Between the two cheeks of a robot's turret is a slot in which the arm lies back. Below it are electronics. Design the slot's floor, which must keep out rain and let the arm's leads through. We build 30 a year.

Measure x from the front wall's outer face. The cheeks' inner faces are 88 mm apart. The floor rests on the top edges of a front and a rear wall, each 9.5 mm thick, whose outer faces are 319 mm apart. Each edge has two M4 threads at mid-thickness, 28 mm either side of the centre line. Higher up, 125 and 150 mm above these edges, two screw heads stand 3.3 mm out of each cheek's inner face. Above the rear wall the slot is open to the rear.

The leads come up through a bought split seal, made for a slot of 60 × 18 mm. It lies across the well, its centre at x = 97.

The arm comes no nearer than 30 mm to the wall tops. A hand may press anywhere with 100 N.

Nothing here needs depth or bends, so the lid is a flat piece of 6061-T6, laser-cut, drilled and painted.

It is 319 mm long and 84 wide. That leaves 2 mm to each cheek: enough to slide the lid in past painted faces, and a gap that a cellular rubber strip can close. It can't drop in level from above, as the cheeks' screw heads leave only 81.4 mm between them. It comes in from the rear, under the heads, and is lowered onto a bead of sealant on each wall top, where rain would otherwise creep in.

The thickness of 4.76 mm follows from the cable slot, which leaves only 12 mm of metal at each end, 24 in all. With 100 N pressed there, over a span of 309 mm, the moment is 6.5 N m. The section modulus is 24 × 4.76²/6 = 91 mm³, so the stress is 71 MPa, well within the alloy.

Four M4 screws hold it. Over 25 mm remain free under the arm for the seal's rim and the leads' first bend.

CAD program (CadQuery, mm):

```python
"""Well lid. The floor of the slot in which the upper arm lies back; the arm's harness is gripped and sealed where it rises through it.
x and z are measured from the arm's shoulder axis: the front wall's outer face is at x = 63, and the wall tops are at z = -90."""

import cadquery as cq

T5 = 4.76
T10 = 9.53
CLEARANCE = {3: 3.4, 4: 4.5, 5: 5.5, 6: 6.6, 8: 9, 10: 11, 12: 13.5}  # ISO 273, medium

NOSE_R = 90
CHEEK_Y = 44
TURRET_FRONT = 63
TURRET_REAR = 382
WELL_SCREWS = [(x, y) for x in (TURRET_FRONT + T10 / 2, TURRET_REAR - T10 / 2) for y in (-28, 28)]
WELL_SLOT = (60, 18)
WELL_SLOT_X = 160
WELL_GAP = 2

lid = (
    cq.Workplane("XY", origin=(0, 0, -NOSE_R))
    .moveTo((TURRET_FRONT + TURRET_REAR) / 2, 0)
    .rect(TURRET_REAR - TURRET_FRONT, 2 * (CHEEK_Y - WELL_GAP))
    .moveTo(WELL_SLOT_X, 0)
    .slot2D(*WELL_SLOT, angle=90)
    .pushPoints(WELL_SCREWS)
    .circle(CLEARANCE[4] / 2)
    .extrude(T5)
)

result = lid
```
